Vacuum reaches each crossbar of a slab lifter through one hose with a 12 mm bore and has to be split between two pads. We need the junction, two per lifter and 200 a year. It sits on the crossbar's flat top, which is 64 mm wide and made of 4 mm steel. Taking the junction's centre as datum, the two shut-off valves point in opposite directions along the crossbar. The hose tail and a plugged spare port point in opposite directions across it. All four connections are G3/8 with 9 mm of thread, and they lie at one height. The vacuum is -80 kPa, the air is damp and carries stone dust, and people will pull on the valves' levers.

Four ports in one plane call for nothing more than two crossing bores in a block. I saw it from 6061 bar, 40 x 48 x 30 mm, then drill, tap and tumble it. No tooling is needed.

The bores are the G3/8 tap drill's own 15.25 mm and meet in the middle, so they are wider than the 12 mm hose and do not throttle it. The threads are 10 mm deep across the crossbar and 11 mm along it, enough for the 9 mm fittings to seat on their seals. With 30 mm of height, there is 6.7 mm of metal above and below each thread.

Two M4 screws go down through 4.5 mm holes into the crossbar. They stand in opposite corners, 14 and 17 mm from the centre lines, where they miss both bores by more than 3 mm and resist twisting when a lever is pulled.

The part in CadQuery (millimetres):

```python
"""Distributor. Parts a crossbar's hose for its two pads."""

import cadquery as cq

G38 = (16.66, 1.337, 15.25)
CLEAR = {3: 3.4, 4: 4.5, 5: 5.5, 6: 6.6, 8: 9, 10: 11}
PORT_DEPTH = 11
BLOCK, BLOCK_SCREWS = (40, 48, 30), [(-14, -17), (14, 17)]


def tapped(body, face, thread, depth, drilled):
    """A tapped hole that goes on at the tap drill's size."""
    return (
        body.faces(face)
        .workplane(origin=(0, 0, 0))
        .cboreHole(thread[2], thread[0], depth, drilled)
    )


length, width, high = BLOCK
distributor = cq.Workplane("XY").box(length, width, high)
for side in "<>":
    distributor = tapped(distributor, side + "X", G38, PORT_DEPTH - 1, length / 2)
    distributor = tapped(distributor, side + "Y", G38, PORT_DEPTH, width / 2)
distributor = (
    distributor.faces(">Z")
    .workplane(origin=(0, 0, 0))
    .pushPoints(BLOCK_SCREWS)
    .hole(CLEAR[4], high)
)

result = distributor
```
